Datum: the upright pan axis of a hanging camera head; z = 0 is a shoulder on its fixed motor base.
- Holds a 0.24 kg video radio beside the head, always at the same angle.
- Base: 42 mm round, standing on the 45 mm shoulder. A 2 mm pin sticks out of it at 180 degrees, z = 2, as far as a radius of 26 mm.
- A 43 mm column begins at z = 12 and is fitted afterwards.
- Radio: its top face lies at z = 0, with M3 threads at x = 52, y = -21 and -5. Its battery shoe stands up from x = 61.5.
- To be tightened by hand.
- Vibration and showers.
- 20 a year.

The base has no flat to screw to, so the bracket grips it as a slit ring. It rests on the shoulder, which sets the height, and the pin stands in the slit, which sets the angle. A 2.5 mm slit round a 2 mm pin leaves about 0.6 degrees of play either way, and the pinched ring then holds by friction.

The radio's weight makes only 0.24 x 9.81 x 0.075 = 0.18 N m, so a wall of 4.5 mm round the 42.04 mm bore is plenty. The whole piece is 8 mm thick, below the column, and is milled from one plate of 6061 with its tab and ear.

The tab ends at x = 60, 1.5 mm short of the battery shoe, with 6 mm of metal beyond the holes for the radio's screws. The ear is 16 mm wide; an M4 thumb screw passes one half freely and threads into the other. A 0.5 mm chamfer at the bottom of the bore helps it onto the base.

The model, in OpenSCAD:

```openscad
// Radio bracket.

$fn = 96;
eps = 0.01;

CLEAR_3 = 3.4;
CLEAR_4 = 4.5;
BRACKET_T = 8;
BRACKET_D = 51;
BRACKET_EAR = [42, 16];
BRACKET_PINCH_X = -33;
BRACKET_SLIT = 2.5;
BRACKET_TAB = [[0, -20], [60, -30], [60, 4], [0, 14]];
RADIO_SCREWS = [[52, -21], [52, -5]];
JOINT_D = 42;

BRACKET_BORE = JOINT_D + 0.04;
BRACKET_FILLET = 3.5;
BRACKET_LEAD_IN = 0.5;
ROUND_FN = 192;

// Holes at places on a face whose z points out of the metal.
module holes(places, d, depth) {
    for (p = places)
        translate([p[0], p[1], -depth - eps])
            cylinder(d = d, h = depth + 2 * eps);
}

// Rounds the inner corners, then the outer ones.
module fillet(r) {
    offset(r = r) offset(delta = -r)
        offset(r = -r) offset(delta = r)
            children();
}

module outline() {
    difference() {
        fillet(BRACKET_FILLET) {
            circle(d = BRACKET_D, $fn = ROUND_FN);
            polygon(BRACKET_TAB);
            translate([-BRACKET_EAR[0], -BRACKET_EAR[1] / 2])
                square(BRACKET_EAR);
        }
        circle(d = BRACKET_BORE, $fn = ROUND_FN);
    }
}

// The face of the ear that looks along -y; its y is up.
module ear() {
    translate([0, -BRACKET_EAR[1] / 2, BRACKET_T / 2])
        rotate([90, 0, 0])
            children();
}

module bracket() {
    difference() {
        linear_extrude(BRACKET_T) outline();

        // lead-in of the bore
        translate([0, 0, -eps])
            cylinder(r1 = BRACKET_BORE / 2 + BRACKET_LEAD_IN + eps,
                     r2 = BRACKET_BORE / 2 - eps,
                     h = BRACKET_LEAD_IN + 2 * eps, $fn = ROUND_FN);

        // slit
        translate([-BRACKET_EAR[0] - eps, -BRACKET_SLIT / 2, -eps])
            cube([BRACKET_EAR[0] + eps, BRACKET_SLIT, BRACKET_T + 2 * eps]);

        // radio screws
        translate([0, 0, BRACKET_T])
            holes(RADIO_SCREWS, CLEAR_3, BRACKET_T);

        // pinch screw
        ear() {
            holes([[BRACKET_PINCH_X, 0]], 4, BRACKET_EAR[1]);
            holes([[BRACKET_PINCH_X, 0]], CLEAR_4, BRACKET_EAR[1] / 2);
        }
    }
}

bracket();
```
